- Seals the top of a replaceable disc filter to the air passage in a pipette controller's head.
- Datum: the lower face of the head's connector; heights go up into the head.
- Seat in the connector: a round pocket 10.0 mm across at the face, 6.0 mm deep, with 0.6° of draft. A 2.2 mm air hole is in the middle of its roof.
- Filter hub: 6.6 mm across, pushed in from below along the axis. Its flat top ends at height 4.6 and has a 4.3 mm opening.
- Filter body: stays at least 3.6 mm below the face.
- Holds 30 kPa of suction. The filter is changed often, and the gasket must stay behind in the head.
- Taken out for steam at 121 °C, 20 minutes.
- 30,000 a year.

Filters come and go, so I don't trust a single sealing line. The gasket seals twice: round the hub, and on its flat top. It's moulded in silicone for the steam.

Round the hub, the sleeve is 10.3 mm outside and 6.3 mm inside. Between a 10.0 mm pocket and a 6.6 mm hub its 2.0 mm wall is squeezed to 1.7 mm, or 15%. On top, a web of 1.75 mm is pressed into the 1.4 mm between hub and roof, or 20%. A 3 mm hole in the web leaves the 2.2 mm air passage open.

The mouth of the bore widens to 7.7 mm, so the hub finds its way in. A flange 14 mm across and 1.2 mm thick lies against the connector's face. It stays 2.4 mm clear of the filter's body and gives fingernails an edge when the gasket goes to be steamed.

The model, in OpenSCAD:

```openscad
// Gasket. z points up into the head; the connector's lower face is at z = -7.

$fn = 96;

THREAD_TOP = -7;
SEAT_D = 10;
SEAT_TOP = -1;
FILTER_TOP = -2.4;
FILTER_HUB_D = 6.6;

// squeezed 15 to 20%
out = SEAT_D / 2 + 0.15;
bore = FILTER_HUB_D / 2 - 0.15;
top = SEAT_TOP + 0.15;
lip = FILTER_TOP - 0.2;

module gasket() {
    rotate_extrude()
        polygon([
            [1.5, top],
            [out - 0.05, top],
            [out, THREAD_TOP],
            [7, THREAD_TOP],
            [7, THREAD_TOP - 1.2],
            [bore + 0.7, THREAD_TOP - 1.2],
            [bore, THREAD_TOP],
            [bore, lip],
            [1.5, lip]
        ]);
}

gasket();
```
